Four pump stages deliver solvent at up to 240 bar, and their streams must leave as one even blend. We want a small mixing vessel, holding no more than 5 mL so that composition changes arrive quickly.

Measure from the centre of its seat, upward.
- It stands on a leak pan and is held from below by two M4 screws at x ±14, y 0, reaching up to 7 mm into it.
- A bought mixing element, 14 mm in diameter and 22 mm long, goes inside. Its three legs rise 13 mm above it.
- A pressure transducer with an M16 × 1.5 thread, 12 mm long, closes the top and stops the legs.
- All lines are 1.6 mm steel tube with 1/4-28 coned fittings: four inlets, one outlet towards −x, and a purge valve towards +x.
- There is room for 50 mm in diameter and 75 mm in height.

Wet with any common solvent; 300 a year.

A round vessel bored from one end suits both the pressure and the lathe. It is turned from 316 bar, 42 mm in diameter and 66 mm high.

The order of flow sets the inside. Four inlets meet at z 15 in a 13 mm chamber. Above it the bore opens to 14 mm, and the element stands on that step at z 19. Outlet and purge ports leave at z 45, above the element's top at z 41, so all flow must pass through it. The legs then end just under the transducer.

Liquid volume is about 1.1 mL below, 1.4 mL in the element and 1.9 mL above: 4.4 mL.

The ports' cones reach in to a radius of 10.5 mm. With a bore radius of 7 mm, and counting only the metal inside the cones, hoop stress is 24 × (110 + 49)/(110 − 49) = 63 MPa. It is higher at the cross holes, so the vessel is to be pressure tested.

The floor is 11 mm thick, which leaves room for blind M4 threads beneath the lower ports.

The model, in build123d:

```python
"""Mixer. The four heads' flows meet at the bottom, and rise through the mixing element, which stands on a step."""

import math
from itertools import product as combinations
from build123d import *

DOWN = (0, 0, -1)
PITCH = {3: 0.5, 4: 0.7, 5: 0.8, 6: 1, 6.35: 0.907, 10: 1, 16: 1.5}  # 6.35 is 1/4-28 UNF; 10 and 16 are fine threads
PORT, PORT_DEPTH, PORT_CORE, PORT_SEAT, FERRULE_D, PASSAGE = 6.35, 7, 5.45, 8.5, 5.3, 2  # 1/4-28 UNF tube port: a ferrule seals on its floor
CONE_ANGLE, TUBE_STOP, TUBE_PLAY, FINE_PASSAGE = 60, 13, 0.05, 1  # 1/4-28 UNF coned port: a steel ferrule swages in its cone, and the tube stands on its stop
SHEET = 2
FLOOR_Z = 8
FLOOR_TOP = FLOOR_Z + SHEET
PAN_T = 2
DIMPLE_H = 4
PAN_SEAT = FLOOR_TOP + DIMPLE_H + PAN_T
LINE_D = 1.6
CONE_D = {LINE_D: 4, 2 * LINE_D: FERRULE_D}  # the mouth of a coned seat, by its tube
MIXER_D = 42
MIXER_H = 66
CHAMBER_D = 14
CHAMBER_Z = 11
ELEMENT_Z = (19, 41)


def pair(spacing, middle=0):
    return middle - spacing / 2, middle + spacing / 2


def seats(way, x, y, z):
    """Places for screws and fittings whose heads face that way: each combination of the coordinates."""
    rows = [v if isinstance(v, (tuple, list)) else (v,) for v in (x, y, z)]
    return [Location(Plane(point, z_dir=way)) for point in combinations(*rows)]


def sunk(places, depth):
    return [at * Pos(0, 0, -depth) for at in places]


def radial(r, z, angles):
    return [Rot(0, 0, a) * Pos(r, 0, z) * Rot(0, 90, 0) for a in angles]


MIXER_SCREWS = seats(DOWN, pair(28), 0, FLOOR_Z - PAN_SEAT)
MIXER_PORTS = radial(MIXER_D / 2, 15, (270, 180, 0, 90)) + radial(MIXER_D / 2, 45, (180, 0))  # four pump heads below; the outlet and the prime valve above


def rod(d, start, end, places=(Location(),), mode=Mode.ADD):
    with Locations(*sunk(places, -min(start, end))):
        Cylinder(d / 2, abs(end - start), align=(Align.CENTER, Align.CENTER, Align.MIN), mode=mode)


def turned(profile, mode=Mode.ADD):
    """Revolves (radius, z) corners about z."""
    with BuildSketch(Plane.XZ) as section:
        Polygon(*profile, align=None)
    revolve(section.sketch, Axis.Z, mode=mode)


def drill(places, d, depth=3 * SHEET):
    rod(d, -depth, 0, places, Mode.SUBTRACT)


def tap(places, d, depth):
    """A blind thread, drilled two pitches deeper."""
    drill(places, d, depth)
    drill(places, round((d - PITCH[d]) * 20) / 20, depth + 2 * PITCH[d])


def tube_port(places, depth=0, passage=PASSAGE):
    drill(places, PORT, PORT_DEPTH)
    drill(places, PORT_CORE, PORT_SEAT)
    if depth:
        drill(places, passage, depth)


def ferrule_cone(places, wide, narrow, mode):
    """A cone under the floor of each port."""
    with Locations(*sunk(places, PORT_SEAT)):
        Cone(narrow / 2, wide / 2, (wide - narrow) / 2 / math.tan(math.radians(CONE_ANGLE / 2)), align=(Align.CENTER, Align.CENTER, Align.MAX), mode=mode)


def coned_port(places, tube, depth=0):
    tube_port(places, depth, FINE_PASSAGE)
    drill(places, tube + TUBE_PLAY, TUBE_STOP)
    ferrule_cone(places, CONE_D[tube], tube + TUBE_PLAY, Mode.SUBTRACT)


r, top = MIXER_D / 2, [Pos(0, 0, MIXER_H)]
with BuildPart() as mixer:
    turned([(0, 0), (r - 0.5, 0), (r, 0.5), (r, MIXER_H - 0.5), (r - 0.5, MIXER_H), (0, MIXER_H)])
    tap(top, 16, 13)
    drill(top, CHAMBER_D, MIXER_H - ELEMENT_Z[0])
    drill(top, CHAMBER_D - 1, MIXER_H - CHAMBER_Z)
    coned_port(MIXER_PORTS, LINE_D, r)
    tap(sunk(MIXER_SCREWS, PAN_SEAT - FLOOR_Z), 4, 7)

result = mixer.part
```
